- Lets the air in a marching drum follow the weather, and escape under a hard blow. The clear passage must be at least 4 mm across.
- Sits in a 7 mm radial hole in a plywood shell, 201.5 mm in outside radius and 6 mm thick.
- Both sides of the wall can be reached when it is fitted, but the inside is closed afterwards. Nothing may work loose or rattle.
- It carries no load beyond vibration.
- Rain and sweat reach the outside, which is in plain view.
- Yearly need: 1,500.

Because the inside is closed afterwards, the vent is one piece with no nut. It is turned from C260 brass, which doesn't rust and is ductile enough to flare.

A 6.8 mm tail drops into the 7 mm hole. The bore is 5 mm, which leaves a 0.9 mm wall, thin enough to be spread inside the shell. The finished flare is 9 mm across and 0.8 mm thick, so it overlaps the hole by 1 mm all round. Its flat face meets the hollow inside of the shell at the rim, which makes the grip 6.05 mm, slightly more than the wall.

Outside, a 12 mm flange, 1.5 mm thick, covers the edge of the hole and takes the clamping. A 10 mm boss rises to 7 mm, with a 1 mm chamfer on its rim.

The part in CadQuery (millimetres):

```python
"""Vent. The plain tail has the volume of the flare that it is set to."""

import cadquery as cq

SHELL_R = 201.5
PLIES, PLY_T = 6, 1  # cross-grained veneers, glued up in a round mould with their joints staggered
SHELL_WALL = PLIES * PLY_T
VENT_CHAMFER = 1
VENT_FLANGE_D, VENT_FLANGE_H, VENT_BOSS_D, VENT_H, VENT_BORE = 12, 1.5, 10, 7, 5
VENT_TAIL_D = 6.8
VENT_FLARE_D = 9
VENT_FLARE_T = 0.8
flared = True

flare_as_tube = VENT_FLARE_T * (VENT_FLARE_D**2 - VENT_BORE**2) / (VENT_TAIL_D**2 - VENT_BORE**2)
grip = SHELL_R - ((SHELL_R - SHELL_WALL) ** 2 - (VENT_FLARE_D / 2) ** 2) ** 0.5

flange = cq.Workplane("XY").circle(VENT_FLANGE_D / 2).extrude(VENT_FLANGE_H)
boss = cq.Workplane("XY").circle(VENT_BOSS_D / 2).extrude(VENT_H)
tail = cq.Workplane("XY").circle(VENT_TAIL_D / 2).extrude(-(grip if flared else grip + flare_as_tube))
vent = flange.union(boss).union(tail)
if flared:
    flare = cq.Workplane("XY", origin=(0, 0, -grip)).circle(VENT_FLARE_D / 2).extrude(-VENT_FLARE_T)
    vent = vent.union(flare)

vent = vent.faces(">Z").edges().chamfer(VENT_CHAMFER)
result = vent.faces(">Z").workplane().hole(VENT_BORE)
```
